Lower half of a slide-in battery case for a toy quadcopter, drawn out by two fingers. Datum: joint with the lid, centreline, y from the case's front end. The lid is 23 x 54.1, is glued on, and has a bulkhead of its own behind the power socket.

Contents:
- Pouch cell with protection board, 37 x 20 x 7, which may swell 0.7.
- Power socket in front, 5.1 wide, underside on the joint; its flange, 6.7 wide, lies from y 1.15 to 1.95.
- Charger board, 20 x 9.1 x 0.8, underside at z -2.1, with 1.6 mm holes at (±8, 48.9). It gives off 0.4 W and must be kept apart from the cell. Its USB socket, 7.5 wide, looks out behind, z -1.3 to 1.3.

The craft's bay is 23.2 wide, with rails at z -4.9. Its floor ends at y 51.9, underside at z -6.8. A sprung catch in that floor, 8 wide, has its crest at y 49.5, z -4.85, and a 50° flank facing forward; it can give way by 0.8.

200,000 a year.

The bay leaves little height, so the floor is 1 mm thick and its underside lies at z -4.8, 0.1 mm above the rails. The side walls are 1.1 mm, which gives the cell 20.8 mm of width. I mould it in ABS, open at the joint.

A bulkhead stops the cell in front, and a partition separates cell and charger. Between them is 37.5 mm for the 37 mm cell. The bulkhead ends at the joint, below the power socket, so the lid's bulkhead takes the push of mating and passes it to the tray through the glued joint. Five slots in the floor cool the charger, which sits on two posts; their 1.4 mm pegs pass through its holes and go on up to locate the lid. Two lips in front locate the socket and the lid's front edge.

Underneath, a tooth overlaps the catch by 0.8 mm and meets its 50° flank, so a firm pull releases it. A lip 20 mm wide hangs 2 mm below the bay's floor. It stops the case against the floor's end and gives a finger its hold, with a small ear on each side as a second grip.

The model, in CadQuery:

```python
"""Battery tray, in the craft's coordinates: the brief's datum lies at y -14.5, z 13.5."""

from math import radians, tan
import cadquery as cq

DRAFT = 1.0
SLOPE = tan(radians(DRAFT))
PIN_SLOPE = tan(radians(0.6))
WALL = 1.1
PLAY = 0.2
LEAD_IN = 0.3
SIDES = (1, -1)
PEG_D = 1.4
TAIL_Y = 37.6
WIDEST_Z = 20
HULL_Z = 6.7
VENT_W, VENT_PITCH = 1, 2.2
BOARD_T = 0.8
CASE_W, CASE_FLOOR = 23, 1  # the floor is thinner than the walls
CASE_Y = (-14.5, 39.6)
CASE_Z = (8.7, 13.5)  # bottom, joint
CASE_CHAMFER = 0.5
CASE_PEG = (8, 34.4)
CASE_VENTS = (31, 3, 5)  # y, length and number: under the charger
GRIP_Z, GRIP_T, GRIP_EAR = 4.7, 1.1, 1  # the lip hangs 2 under the hull, and an ear stands out on each side
CELL_L = 35
CELL_SEAL_L = 3
CELL_BOARD_L = 5
CELL_Y, CELL_END_PLAY = -9.1, 0.25
LATCH_Y = 35
LATCH_CREST_Z, LATCH_CATCH, LATCH_PRELOAD = CASE_Z[0] - 0.05, 0.8, 0.2
LATCH_TOOTH_W, LATCH_FLANK, LATCH_RAMP = 8, 50, 30  # the pack comes out at 5 to 9 N
CHARGER_Z = 11.4
USB_W = 7.5
USB_H = 2.6
CELL_FLANGE_W = 6.7


def rib(x, y, z_from, z_to, angle=DRAFT):
    """A drafted rib between two pairs of limits, of true size at its free end z_to."""
    way, height = (1 if z_to > z_from else -1), abs(z_to - z_from)
    spread = 2 * height * tan(radians(angle))
    root = cq.Plane((sum(x) / 2, sum(y) / 2, z_from), (1, 0, 0), (0, 0, way))
    return cq.Workplane(root).rect(abs(x[1] - x[0]) + spread, abs(y[1] - y[0]) + spread).extrude(height, taper=angle)


def pin(x, y, d, z_from, z_to, lead_in=0.0):
    """A drafted boss or peg, of diameter d at its free end z_to."""
    r = d / 2
    tip = [(r, z_to - lead_in), (r - lead_in, z_to)] if lead_in else [(r, z_to)]
    profile = [(0, z_from), (r + (z_to - z_from) * PIN_SLOPE, z_from), *tip, (0, z_to)]
    return cq.Workplane("XZ", origin=(x, y, 0)).polyline(profile).close().revolve(360, (0, 0), (0, 1))


def across(profile, x0, x1):
    """A (y, z) outline drawn out from x0 to x1."""
    return cq.Workplane("YZ", origin=(x0, 0, 0)).polyline(profile).close().extrude(x1 - x0)


def latch_tooth(y, z_crest, z_foot):
    """Its steep holding flank starts at y and looks to the rear; the other flank is the lead-in."""
    h = z_foot - z_crest
    profile = [(y + h / tan(radians(LATCH_FLANK)), z_foot), (y, z_crest), (y - 0.3, z_crest), (y - (0.3 + h / tan(radians(LATCH_RAMP))), z_foot)]
    return across(profile, -LATCH_TOOTH_W / 2, LATCH_TOOTH_W / 2)


def case_form(z_to, wall=0.0):
    """The lower half of the battery case, from the joint to z_to, or the room in it."""
    outline = cq.Sketch().rect(CASE_W - 2 * wall, CASE_Y[1] - CASE_Y[0] - 2 * wall).vertices().fillet(1.3 - wall)
    plane = cq.Plane((0, sum(CASE_Y) / 2, CASE_Z[1]), (1, 0, 0), (0, 0, -1))
    return cq.Workplane(plane).placeSketch(outline).extrude(CASE_Z[1] - z_to, taper=DRAFT)


BULKHEAD_Y = CELL_Y - CELL_END_PLAY - WALL
PARTITION_Y = CELL_Y + CELL_L - CELL_SEAL_L + CELL_BOARD_L + CELL_END_PLAY

(bottom, joint), (x, y), front = CASE_Z, CASE_PEG, CASE_Y[0] + WALL
floor, stop_y = bottom + CASE_FLOOR / 2, TAIL_Y - (WIDEST_Z + GRIP_Z - 2 * (HULL_Z + WALL)) * SLOPE
half = CASE_W / 2 - WALL / 2

# the shell with its grip ears
tray = case_form(bottom).faces("<Z").edges().chamfer(CASE_CHAMFER)
for side in SIDES:
    tray = tray.union(rib((side * (CASE_W / 2 - 1.2), side * (CASE_W / 2 + GRIP_EAR)), (CASE_Y[1] - 0.4 - GRIP_T, CASE_Y[1] - 0.4), joint, bottom + CASE_CHAMFER + 0.1))
tray = tray.cut(case_form(bottom + CASE_FLOOR, WALL))

# the opening for the micro-USB socket behind
usb_z = CHARGER_Z + BOARD_T
tray = tray.cut(cq.Workplane(origin=(0, CASE_Y[1], usb_z + USB_H / 2)).box(USB_W + 2 * PLAY, 4, USB_H + 2 * PLAY))

# a bulkhead, and a partition between cell and charger
tray = tray.union(rib((-CELL_FLANGE_W, CELL_FLANGE_W), (BULKHEAD_Y, BULKHEAD_Y + WALL), floor, joint, DRAFT / 2))
tray = tray.union(rib((-half, half), (PARTITION_Y, PARTITION_Y + WALL), floor + 0.3, joint, DRAFT / 2))

vent_y, vent_l, vent_count = CASE_VENTS
tray = tray.cut(
    cq.Workplane(origin=(0, vent_y, bottom))
    .rarray(VENT_PITCH, 1, vent_count, 1)
    .slot2D(vent_l, VENT_W, 90)
    .extrude(CASE_FLOOR)
)

tray = tray.union(rib((-CASE_W / 2 + 1.5, CASE_W / 2 - 1.5), (stop_y, stop_y + GRIP_T), floor, GRIP_Z))  # grip, and the stop against the tail
# the tooth that the chassis's latch catches, drawn into it by its preload
tray = tray.union(latch_tooth(LATCH_Y - (LATCH_CATCH - LATCH_PRELOAD) / tan(radians(LATCH_FLANK)), LATCH_CREST_Z - LATCH_CATCH, bottom))
# the power socket lies between this rib and the lid's
tray = tray.union(rib((-WALL / 2, WALL / 2), (CASE_Y[0] + WALL / 2, BULKHEAD_Y + WALL / 2), floor, joint, DRAFT / 2))
# two lips locate the socket and the lid's front, two pegs the charger and the lid's rear
lip = [(front - 0.3, floor), (front - 0.3, joint), (front + 0.05, joint), (front + 0.07, joint + 0.9), (front + 0.35, joint + 1.2), (front + 0.9, joint + 1.2), (front + 1, floor)]
for side in SIDES:
    tray = (
        tray.union(across(lip, side * (CELL_FLANGE_W / 2 + 0.1), side * (CELL_FLANGE_W / 2 + 2.1)))
        .union(pin(side * x, y, 2.2, floor, CHARGER_Z))
        .union(pin(side * x, y, PEG_D, CHARGER_Z, joint + 1.6, LEAD_IN))
    )

result = tray
```
